- Clear hood guiding fan air through a server's heat sinks. Millimetres from board top, midway between fan-wall holes: x downstream, y far side (on the right, looking downstream), z up.
- Fan wall: 8 thick, top z 70; 4 mm holes at y ±46.
- Rear ledge: x 375–385, y ±125, z 71.
- Lid: z 78–80; air can lift the hood to it.
- Heat sinks: z 72, absent at x 154–304; memory there: z 33.7. Centre air must spread sideways there.
- Sides: y −165, +140; another board needs −145, by side cutters. Cables, needing no air: x above 60, y −155 to −140.
- Bare board for support: x 0–40, y −150 to −135.
- Baffle below, top z 72.7: 3 mm rivets at x 259, y −103.5, −52, −4, 44, 95.5; heads 1.6 high; grip 2.1–3, including 1 of baffle; heat shifts outer rivets 0.4.
- 30 N hand press, 70 °C, V-0; 10,000 yearly.

Heat, fire rating and a clear view lead to V-0 polycarbonate. At 10,000 a year an injection mould pays, and it forms every hanging blade in the same shot.

The 2.5 roof lies at 73.5 to 76, between heat sinks and lid. A lip, six ribs and a foot carry it. Two pips 5 long keep 1 in their holes when air lifts the hood by 4.

Four curved vanes spread the centre air and stop 5.3 above the memory. Six panels keep most of the air out of the cable lane. Slots above them, running into a slit in the near wall, mark where the outer strip is cut off for the other board.

Rivet recesses are 1.8 deep, so the heads stay below the surface. Pads underneath keep 1.5 of floor, which with the baffle gives a grip of 2.5. The outer four rivet holes are slots, for heat growth.

Walls and blades have 1 degree of draft, and blades taper to 1.5 at the lower edge.

CAD program (build123d, mm):

```python
"""Shell. Here x runs upstream, and the brief's datum lies at x = 194, y = 10.5, z = 0:
the brief's x is 194 - x, its y is y - 10.5, its z is the same."""

from math import radians, tan
from build123d import *

HEIGHT = 76
WALL, DRAFT, SLOT_DRAFT = 2.5, 1, 3  # draft of walls, blades and slits; of the openings in the roof
EDGE_R, PLAN_R = 3.6, 6  # between roof and walls; at the walls' bends
OUTLET, INLET = -179.5, 196.5  # the walls' ends
OVERRUN = 30  # of the tunnel past the walls' ends and edges, before it is trimmed
NEAR_Y, BULGE_Y, NECK_Y, FAR_Y, JOG_Y = -149, -151, -130.5, 146.5, 144.5
NEAR_WALL = [(OUTLET - OVERRUN, NEAR_Y), (-35, NEAR_Y), (-27, BULGE_Y), (135, BULGE_Y), (163, NECK_Y), (INLET + OVERRUN, NECK_Y)]
FAR_WALL = [(INLET + OVERRUN, FAR_Y), (42, FAR_Y), (35, JOG_Y), (-30, JOG_Y), (-36, FAR_Y), (OUTLET - OVERRUN, FAR_Y)]
CEILING = HEIGHT - WALL
SHOULDER = HEIGHT - EDGE_R  # where the flat of the walls ends
ROOF, UNDER_ROOF = Plane.XY.offset(HEIGHT), Plane.XY.offset(CEILING)
SLIT_W, NARROW_W, BRIDGE_W, TAB_BRIDGE_W = 2.5, 1.6, 2.5, 4
BRIDGE_H, THIN_H = 2, 1  # of the sunk bridges in the roof; of those that hold a flap or tab and part by hand
TIE_W = 1  # of the thin bridges at a flap's sides, which must shear
NEAR_SLIT, NEAR_BRIDGE_Z, WEDGE_TIE_Z = 164.5, 46, 17
NEAR_SLOTS = [(OUTLET - WALL, -178), (-174, -159), (-155.5, -141.5)]
FAR_SLITS, FAR_BRIDGE_Z = (-136, -38.5, 44.5, 77, 170), (50, 66)
FLAP_Z, FLAP_TIE_Z = 43, 26
FAR_SLOT_Y, FAR_BRIDGE_X = (137.5, 140.5), (-125, -98, -50, -31, -23, 53.5, 69, 85, 124, 163)
SEAM_X, SEAM_RUN = -13, 6  # the outlet-side slot runs out at 45 degrees into a narrow upright slit
TAB_DROP = 1.2  # from the wall's lower edge to the middle of a tab's slit
SLIT_LEAD = 2  # of a slit's cut before and behind its wall
HEM_Z, HEEL_Z, SKIRT_Z, NOTCH_Z, ARCH_Z, LEDGE_Z, TAB_Z = 13, 16, 18, 23, 27, 45, 8
HEEL_X, FOOT_X, TOE_X = -176, 146, 193
FOOT_Y = -143  # the near wall at FOOT_X, where a wedge hangs beside the foot
FAR_EDGE = [(HEEL_X, HEEL_Z), (FAR_SLITS[0], HEEL_Z), (FAR_SLITS[0], HEM_Z), (INLET, HEM_Z)]
NEAR_EDGE = [(HEEL_X, SKIRT_Z), (-43, SKIRT_Z), (-42, NOTCH_Z), (-22, NOTCH_Z), (-21, SKIRT_Z), (120, SKIRT_Z), (127, ARCH_Z),
             (FOOT_X, ARCH_Z), (158, 0), (TOE_X, 0), (TOE_X, LEDGE_Z), (INLET, LEDGE_Z)]
TABS = [(-21, -7), (30, 53.5), (55.5, 79)]
TAB_SLITS = [*[(x0, x1, SKIRT_Z, BULGE_Y, BULGE_Y, 2) for x0, x1 in TABS], (FOOT_X, NEAR_SLIT, ARCH_Z, FOOT_Y, NECK_Y, 1),
             (NEAR_SLIT, TOE_X, HEM_Z, NECK_Y, NECK_Y, 2)]  # from x, to x, under z, the wall's outermost and innermost y, bridges
LANE_Y = 10.5  # middle of ribs, pips and marking panel
TONGUE_X, TONGUE_Y, TONGUE_R = -190, (-113, 141.5), 2
RIB_X, RIB_FIRST, RIB_PITCH, RIB_COUNT, RIB_L, RIB_W = -183, 55.5, 22, 3, 12.5, 1.4
STEP_X, STEP_DROP, STEP_ANGLE, STEP_R = 187, 3.5, 60, 3
PIP_X, PIP_SPAN, PIP_D = 194, 92, 2.5
RIB_H, RIB_DRAFT, ROOT_R = 2.5, 2, 0.6
PIP_H = 5  # the pips stay in the fan wall when the air lifts the roof to the lid, 2 to 4 above it
MARK_X, MARK_SIZE, MARK_R, MARK_DEPTH = -22.5, (39, 60), 3, 0.3
SPRUE_X, WELL_D = -15, 9
WELL_H = 1.2  # the gate's scar lies below the roof's top
BLADE_TIP = 1.5  # a blade's lower edge: the thinnest wall that is V0
BLADE_GAP, END_DRAFT = 0.4, 1.5  # between a blade's end and its slot's; of a blade's ends
SLOT_W = 4.4  # wider than the root of the deepest blade with its draft
VANE_X, VANE_Z = -53, 39
VANES = [[(VANE_X, 70.5), (-26, 69.5), (-2, 66), (14, 58.5)], [(VANE_X, 58.5), (-25, 56.5), (-2, 50), (14, 38.5)],
         [(VANE_X, -45), (-28, -43.5), (-3, -31.5), (13, -9.5)], [(VANE_X, -70), (-25, -64.5), (-3, -45.5), (13, -23.5)]]
VANE_BRIDGES, VANE_BRIDGE_W = 4, 5  # wide, since they flex with the roof
PANEL_Y, PANEL_GAP, PANEL_BRIDGE = -127.5, 5, 9
PANEL_X = (-141, -99, -54, -9, 41, 91, 156.5)  # middles of the gaps
PANELS = [(a + PANEL_GAP / 2, b - PANEL_GAP / 2) for a, b in zip(PANEL_X, PANEL_X[1:])]
BAFFLE_L = 254
ROW_X, ROW_Y, RIVET_Y = -65, 6.5, (-99.5, -48, 0, 48, 99.5)
SEAT_D = 10.5
SEAT_H, PAD_D, PAD_H, PAD_TAPER = 1.8, 13, 0.8, 45  # a pad under each seat carries its floor
BEAD_X = -8  # from the rivets to a bead, as high as the pads, that seals on the baffle
HOLE_D, EYE_L = 3.2, 4.4  # the baffle's holes are round; the roof's outer four are long, for scatter and heat
SEATS = [(ROW_X, ROW_Y + y) for y in RIVET_Y]


def span(x0, x1, y, width, mode=Mode.ADD):
    """A sketch rectangle from x0 to x1, centred on y."""
    with Locations(((x0 + x1) / 2, y)):
        Rectangle(x1 - x0, width, mode=mode)


def sunk(sketch, plane, depth, angle):
    """Each face of the sketch, sunk below its plane and narrowing by that draft."""
    prisms = [Solid.extrude(face, -plane.z_dir * depth) for face in sketch.sketch.faces()]
    return [prism.draft(prism.faces().filter_by(plane, reverse=True), plane, -angle) for prism in prisms]


def blade_root(z):
    """The thickness, at the ceiling, of a blade that reaches down to z."""
    return BLADE_TIP + 2 * (CEILING - z) * tan(radians(DRAFT))


def tunnel(inset):
    """All that lies under roof and lip and between the walls, inset from their outer faces."""
    with BuildSketch(ROOF) as plan:
        Polygon(*NEAR_WALL, *FAR_WALL, align=None)
        fillet(plan.vertices().filter_by_position(Axis.X, OUTLET, INLET), PLAN_R)
        offset(amount=-inset, kind=Kind.INTERSECTION)
    levels = []
    for drop in (0, STEP_DROP):
        with BuildPart() as level:
            extrude(plan.sketch, HEIGHT + OVERRUN, dir=(0, 0, -1))
            draft(level.faces().filter_by(Axis.Z, reverse=True), ROOF, DRAFT)
            split(bisect_by=ROOF.offset(-drop - inset), keep=Keep.BOTTOM)
            fillet(level.edges().group_by(Axis.Z)[-1].filter_by(Axis.Y, reverse=True), EDGE_R - inset)
        levels.append(level.part)
    with BuildPart() as room:
        add(levels[0])
        split(bisect_by=Plane((STEP_X, 0, HEIGHT)).rotated((0, STEP_ANGLE, 0)).offset(-inset), keep=Keep.BOTTOM)
        fillet(room.edges().group_by(Axis.Z)[-1].sort_by(Axis.X)[-1], STEP_R - inset)
        add(levels[1])
    return room.part


def wall_outline():
    """What stays of each wall, as seen from its side."""
    with BuildPart() as outline:
        for edge, tabs, reach in ((FAR_EDGE, [], -FAR_Y - OVERRUN), (NEAR_EDGE, TABS, OVERRUN - BULGE_Y)):
            with BuildSketch(Plane.XZ):
                Polygon(*edge, (INLET, HEIGHT + OVERRUN), (OUTLET, HEIGHT + OVERRUN), (OUTLET, SHOULDER), align=None)
                for x0, x1 in tabs:
                    span(x0, x1, (TAB_Z + SKIRT_Z) / 2, SKIRT_Z - TAB_Z)
            extrude(amount=reach)
    return outline.part


def wall_cuts():
    """The slits in the walls, less their bridges. The bridges of flaps and tabs are thinned from outside, so that they part first."""
    far, neck, depth = Plane.XZ.offset(-FAR_Y - SLIT_LEAD), Plane.XZ.offset(SLIT_LEAD - NECK_Y), WALL + 2 * SLIT_LEAD
    with BuildPart() as cuts:
        for through in (False, True):
            # Far wall: panels between upright slits, all but the narrow one at the seam with a flap below a level one
            with BuildSketch(far) as slits:
                for x, width in [(x, SLIT_W) for x in FAR_SLITS] + [(SEAM_X, NARROW_W)]:
                    span(x - width / 2, x + width / 2, 0, 2 * HEIGHT)
                span(FAR_SLITS[0], FAR_SLITS[1], FLAP_Z, NARROW_W)
                span(FAR_SLITS[2], FAR_SLITS[4], FLAP_Z, NARROW_W)
                for z in FAR_BRIDGE_Z:
                    span(OUTLET, INLET, z, BRIDGE_W, Mode.SUBTRACT)
                if through:
                    span(OUTLET, INLET, FLAP_TIE_Z, TIE_W, Mode.SUBTRACT)
                    with Locations(*[(x, FLAP_Z) for x in FAR_BRIDGE_X]):
                        Rectangle(BRIDGE_W, SLIT_W, mode=Mode.SUBTRACT)
            steel = sunk(slits, far.reverse(), depth + FAR_Y - JOG_Y, DRAFT)

            # Near wall: the upright slit, and level ones over the tabs, the foot and the wedge beside it
            with BuildSketch(neck) as slits:
                span(NEAR_SLIT - SLIT_W / 2, NEAR_SLIT + SLIT_W / 2, 0, 2 * HEIGHT)
                span(FOOT_X, INLET, NEAR_BRIDGE_Z, BRIDGE_W, Mode.SUBTRACT)
                if through:
                    span(FOOT_X, INLET, WEDGE_TIE_Z, TIE_W, Mode.SUBTRACT)
            steel += sunk(slits, neck, depth, DRAFT)
            for x0, x1, z, y0, y1, count in TAB_SLITS:
                near = Plane.XZ.offset(SLIT_LEAD - y0)
                with BuildSketch(near) as slits:
                    span(x0 - NARROW_W / 2, x1 + NARROW_W / 2, z - TAB_DROP, NARROW_W)
                    if through:
                        with Locations(((x0 + x1) / 2, z)), GridLocations((x1 - x0) / count, 0, count, 1):
                            Rectangle(TAB_BRIDGE_W, HEIGHT, mode=Mode.SUBTRACT)
                steel += sunk(slits, near, depth + y1 - y0, DRAFT)
            add(steel)
            if not through:
                add(tunnel(WALL - THIN_H), mode=Mode.SUBTRACT)
        split(bisect_by=Plane.XY.offset(SHOULDER), keep=Keep.BOTTOM)
    return cuts.part


def vane(points):
    """A vane, and the slot over it less its bridges."""
    with BuildLine(UNDER_ROOF) as line:
        Spline(*points)
    path = line.edge()
    across = Plane(path @ 0, x_dir=(path % 0).cross(ROOF.z_dir), z_dir=path % 0)
    ends = ((path @ 0, path % 0), (path @ 1, -(path % 1)))
    with BuildPart() as blade:
        with BuildSketch(across):
            Trapezoid(blade_root(VANE_Z), CEILING - VANE_Z, 90 - DRAFT, align=(Align.CENTER, Align.MIN))
        sweep(path=path)
        for end, inward in ends:
            split(bisect_by=Plane(end + inward * 2 * BLADE_GAP, z_dir=inward + (0, 0, tan(radians(END_DRAFT)))))
    with BuildPart() as slot:
        with BuildSketch(across):
            Trapezoid(SLOT_W, WALL, 90 - SLOT_DRAFT, align=(Align.CENTER, Align.MAX))
        sweep(path=path)
        for end, inward in ends:
            split(bisect_by=Plane(end + inward * BLADE_GAP, z_dir=inward + (0, 0, tan(radians(SLOT_DRAFT)))))
        with BuildSketch(*[Plane(path @ u, x_dir=path % u) for u in ((i + 0.5) / VANE_BRIDGES for i in range(VANE_BRIDGES))]):
            Rectangle(VANE_BRIDGE_W, 2 * SLOT_W)
        extrude(amount=BRIDGE_H, taper=SLOT_DRAFT, mode=Mode.SUBTRACT)
    return blade.part, slot.part


def recesses(spots, d, depth):
    """Round recesses in the roof."""
    with BuildPart() as cuts:
        with BuildSketch(ROOF), Locations(*spots):
            Circle(d / 2)
        extrude(amount=-depth, taper=SLOT_DRAFT)
        fillet(cuts.edges().group_by(Axis.Z)[0], ROOT_R)
    return cuts.part


def panels():
    """The inner panels."""
    with BuildPart() as row:
        for x0, x1 in PANELS:
            for z, thickness in ((CEILING, blade_root(HEM_Z)), (HEM_Z, BLADE_TIP)):
                with BuildSketch(Plane.XY.offset(z)):
                    end = (CEILING - z) * tan(radians(END_DRAFT))
                    span(x0 + end, x1 - end, PANEL_Y, thickness)
            loft(ruled=True)
    return row.part


blades, vane_slots = zip(*map(vane, VANES))
with BuildPart() as shell:
    add(tunnel(0))
    add(tunnel(WALL), mode=Mode.SUBTRACT)
    add(wall_outline(), mode=Mode.INTERSECT)

    # Tongue and its ribs
    with BuildSketch(ROOF) as tongue:
        span(TONGUE_X, OUTLET, sum(TONGUE_Y) / 2, TONGUE_Y[1] - TONGUE_Y[0])
        fillet(tongue.vertices().group_by(Axis.X)[0], TONGUE_R)
    extrude(amount=-WALL)
    with BuildSketch(UNDER_ROOF, mode=Mode.PRIVATE) as ribs:
        with Locations(*[(RIB_X, LANE_Y + side * (RIB_FIRST + i * RIB_PITCH)) for side in (-1, 1) for i in range(RIB_COUNT)]):
            Rectangle(RIB_L, RIB_W)
    add(sunk(ribs, UNDER_ROOF, RIB_H, RIB_DRAFT))
    fillet(shell.edges(Select.LAST).group_by(Axis.Z)[-1], ROOT_R)

    # Pips under the lip
    with BuildSketch(UNDER_ROOF.offset(-STEP_DROP)):
        with Locations((PIP_X, LANE_Y - PIP_SPAN / 2), (PIP_X, LANE_Y + PIP_SPAN / 2)):
            Circle(PIP_D / 2)
    extrude(amount=-PIP_H, taper=RIB_DRAFT)
    fillet(shell.edges(Select.LAST).filter_by(GeomType.CIRCLE), ROOT_R)

    # Pads under the rivet seats and the gate, and the bead along the baffle
    with BuildSketch(UNDER_ROOF), Locations(*SEATS, (SPRUE_X, LANE_Y)):
        Circle(PAD_D / 2)
    extrude(amount=-PAD_H, taper=PAD_TAPER)
    with BuildSketch(UNDER_ROOF) as bead, Locations((ROW_X + BEAD_X, ROW_Y)):
        Rectangle(RIB_W, BAFFLE_L)
    add(sunk(bead, UNDER_ROOF, PAD_H, RIB_DRAFT))

    # Rivet seats and their holes, the gate's well and the marking panel round it
    add([recesses(SEATS, SEAT_D, SEAT_H), recesses([(SPRUE_X, LANE_Y)], WELL_D, WELL_H)], mode=Mode.SUBTRACT)
    with BuildSketch(ROOF.offset(-SEAT_H)) as eyes:
        for y in RIVET_Y:
            with Locations((ROW_X, ROW_Y + y)):
                SlotOverall(EYE_L if y else HOLE_D, HOLE_D, rotation=90)
    with BuildSketch(ROOF) as mark, Locations((MARK_X, LANE_Y)):
        RectangleRounded(*MARK_SIZE, MARK_R)
    add(sunk(eyes, ROOF.offset(-SEAT_H), WALL, DRAFT) + sunk(mark, ROOF, MARK_DEPTH, SLOT_DRAFT), mode=Mode.SUBTRACT)

    # Slots in the roof along the far wall, with sunk bridges
    (left, right), out = FAR_SLOT_Y, FAR_Y + SLIT_LEAD
    for depth, bridges in ((WALL - BRIDGE_H, ()), (EDGE_R, FAR_BRIDGE_X)):
        with BuildSketch(ROOF) as slots:
            with BuildLine():
                FilletPolyline((FAR_SLITS[0], out), (FAR_SLITS[0], left), (SEAM_X - SEAM_RUN, left),
                               (SEAM_X - SEAM_RUN + out - left, out), radius=SLIT_W)
                FilletPolyline((FAR_SLITS[2], out), (FAR_SLITS[2], right), (FAR_SLITS[4], right), (FAR_SLITS[4], out), radius=SLIT_W)
                Line((FAR_SLITS[1], out), (FAR_SLITS[1], left))
                Line((FAR_SLITS[3], out), (FAR_SLITS[3], right))
            trace(line_width=SLIT_W)
            for x in bridges:
                span(x - BRIDGE_W / 2, x + BRIDGE_W / 2, left, OVERRUN, Mode.SUBTRACT)
        add(sunk(slots, ROOF, depth, SLOT_DRAFT), mode=Mode.SUBTRACT)

    # Slots over the inner panels, curving out into the near wall's slit
    with BuildSketch(ROOF) as slots:
        for x0, x1 in NEAR_SLOTS + [(x0 - BLADE_GAP, x1 + BLADE_GAP) for x0, x1 in PANELS]:
            span(x0, x1, PANEL_Y, SLOT_W)
        with BuildLine():
            FilletPolyline((PANELS[-1][1] + BLADE_GAP + BRIDGE_W, PANEL_Y), (NEAR_SLIT, PANEL_Y), (NEAR_SLIT, NECK_Y - WALL), radius=SLIT_W)
        trace(line_width=SLIT_W)
        with Locations(*[(x, PANEL_Y) for x0, x1 in PANELS for x in (x0 + PANEL_BRIDGE, x1 - PANEL_BRIDGE)]):
            Rectangle(BRIDGE_W, SLOT_W, mode=Mode.SUBTRACT)
    add([*sunk(slots, ROOF, EDGE_R, SLOT_DRAFT), *vane_slots], mode=Mode.SUBTRACT)

    # Slits in the walls; vanes and inner panels
    add(wall_cuts(), mode=Mode.SUBTRACT)
    add([*blades, panels()])

result = shell.part
```
